- Middle layer of a toy-sized track's front wheel. It holds two discs of 31 mm radius apart, so that the track's centre lugs run between them.
- Lugs: 2.4 mm wide; their tips stay at least 27.4 mm from the axis.
- Two M3 screws, 19 mm either side of the axis, clamp the whole stack.
- On the axis runs a fixed spacer of 6 mm diameter, which must not be touched.
- Load: the screws' clamp, and about 1.4 N of side force from the lugs when the robot turns on the spot. The discs carry the wheel's radial load.
- Floor dust and grit get in; otherwise dry.
- Low mass matters. The robot fleet needs 2,000 a year.

The lugs are 2.4 mm wide, so a core of 3 mm plywood leaves them 0.6 mm of play between the discs. It is laser-cut.

A full disc would be wasted weight, since only clamp and side force pass through it. I use a cross: a hub of 8.5 mm radius and four arms 8 mm wide. Two arms carry the screws, with 2.4 mm of wood on each side of a 3.2 mm hole. The other two have no screws, but they keep the discs from bending toward each other midway between the screws.

The arms end 23 mm from the axis, which leaves at least 4.4 mm to the lugs' tips and room for grit between the arms. The centre hole is 8 mm, so it clears the fixed spacer by 1 mm all round.

The part in CadQuery (millimetres):

```python
"""Idler core."""

import cadquery as cq

T = 3  # sanded laser plywood, bought to 2.85-3.05
CLEAR = 3.2
WHEEL_SCREW_R = 19
SHOULDER_D = 8
HUB_R = 8.5
SPOKE_W = 8


def bar(length, width, angle=0):
    return cq.Workplane("XY").slot2D(length + width, width, angle).extrude(T)


# it holds the discs apart for the track's lugs
core = (
    cq.Workplane("XY")
    .circle(HUB_R)
    .extrude(T)
    .union(bar(2 * WHEEL_SCREW_R, SPOKE_W))
    .union(bar(2 * WHEEL_SCREW_R, SPOKE_W, angle=90))
    .faces(">Z")
    .workplane(origin=(0, 0, 0))
    .hole(SHOULDER_D)
    .pushPoints([(-WHEEL_SCREW_R, 0), (WHEEL_SCREW_R, 0)])
    .hole(CLEAR)
)

result = core
```
